This rod carries the force of a 63 mm air cylinder to a pusher head: 3,117 N pushing and 2,803 N pulling, over 200 mm. Take the shoulder that the piston stack rests against as zero. Behind it, the stack has a 13 mm bore, is 87 mm long and is clamped by an M12 nut 10.8 mm high; an O-ring inside the stack seals on the rod. In front, a 20 mm bush and lip seal run on the rod anywhere from 5 to 241 mm. The head's mouth lies at 316 mm, tapped M16 x 1.5 and 21 mm deep, with an 8 mm jam nut behind it. A 17 mm spanner must hold the rod while the head is tightened. Dust settles on it, and 400 are needed a year.

The seal needs a hard, smooth surface, and ready-made piston-rod bar has it: hardened, ground and chromed to 20 mm. So I leave the running length as sold and machine only the ends.

At the back, a 12.97 mm stub, 100 mm long, takes the stack and the nut, with 2.2 mm to spare. A short taper between thread and stub lets the O-ring slide on uncut.

The front shoulder is at 289 mm, and the M16 end reaches 44 mm beyond it. It enters the head by 17 mm, just over one diameter. An undercut of 13.7 mm ends the thread; there the pull gives 2,803 / 147 = 19 MPa.

The last 9 mm before the front shoulder are reduced to 19 mm, with a tapered step, and the 17 mm flats lie within them. Their edges therefore can't cut the lip seal when it is pushed over. The turned ends stay bare and may rust.

The part in build123d (millimetres):

```python
"""Piston rod."""

from build123d import *

STROKE = 200
BODY_LENGTH = 121 + STROKE  # ISO 15552 L8 + stroke
ROD_EXTENSION = 35
ROD_SHOULDER = 37 + ROD_EXTENSION  # ISO 15552 WH, extended
SLIP = 0.06  # taken off a shaft that slides in its bore
LEAD_IN = (1.5, 0.5)  # length and depth of a lead-in that a seal passes
CAP_LENGTH = 38
SPIGOT_LENGTH = 8
CAP_INNER = CAP_LENGTH + SPIGOT_LENGTH
PISTON_BORE = 13
BUMPER_HEIGHT = 3
BUMPER_SEAT = 2
PISTON_HOME = CAP_INNER + BUMPER_HEIGHT - BUMPER_SEAT
PISTON_LENGTH = BODY_LENGTH - STROKE - 2 * PISTON_HOME
SLEEVE_REACH = 30
ROD_D = 20
ROD_PLAY = 0.03  # piston-rod bar is sold hardened, ground, chromed and polished to f7 and Ra 0.2
ROD_BAR_D = ROD_D - ROD_PLAY
ROD_LENGTH = BODY_LENGTH + ROD_SHOULDER - PISTON_HOME - PISTON_LENGTH - SLEEVE_REACH  # shoulder to shoulder
STACK = 2 * SLEEVE_REACH + PISTON_LENGTH
STUB_D, STUB_LENGTH, STUB_CHAMFER = PISTON_BORE - SLIP / 2, STACK + 13, 1.2
NUT_THREAD = 12
STUB_STEP = 19
ROD_END_D, ROD_END = 19, 9
ROD_FLATS, ROD_FLAT_LENGTH = 17, 7  # ISO 15552 SW
ROD_THREAD = 16
ROD_THREAD_LENGTH = 32 + 12
ROD_NECK_D, ROD_NECK, ROD_RUN_OUT = 13.7, 4, 1
TOP = (Align.CENTER, Align.CENTER, Align.MAX)


def turned(*outline):
    """Half section of a round piece, from (diameter, z) corners."""
    with BuildSketch(Plane.XZ) as section:
        Polygon(*[(d / 2, z) for d, z in outline], align=None)
    return section.sketch


rod, end, tip = ROD_BAR_D, ROD_LENGTH - ROD_END, ROD_LENGTH + ROD_THREAD_LENGTH
with BuildPart() as piston_rod:
    revolve(turned((0, -STUB_LENGTH), (NUT_THREAD - 2 * STUB_CHAMFER, -STUB_LENGTH), (NUT_THREAD, STUB_CHAMFER - STUB_LENGTH), (NUT_THREAD, STUB_STEP - STUB_LENGTH),
                   (STUB_D, STUB_STEP + LEAD_IN[0] - STUB_LENGTH), (STUB_D, 0), (rod, 0), (rod, end), (ROD_END_D, end + LEAD_IN[0]), (ROD_END_D, ROD_LENGTH),
                   (ROD_NECK_D, ROD_LENGTH), (ROD_NECK_D, ROD_LENGTH + ROD_NECK), (ROD_THREAD, ROD_LENGTH + ROD_NECK + ROD_RUN_OUT), (ROD_THREAD, tip - 1), (ROD_THREAD - 2, tip), (0, tip)), Axis.Z)
    # spanner flats
    with Locations((0, 0, ROD_LENGTH)), GridLocations(0, ROD_FLATS + ROD_D, 1, 2):
        Box(ROD_D, ROD_D, ROD_FLAT_LENGTH, align=TOP, mode=Mode.SUBTRACT)

result = piston_rod.part
```
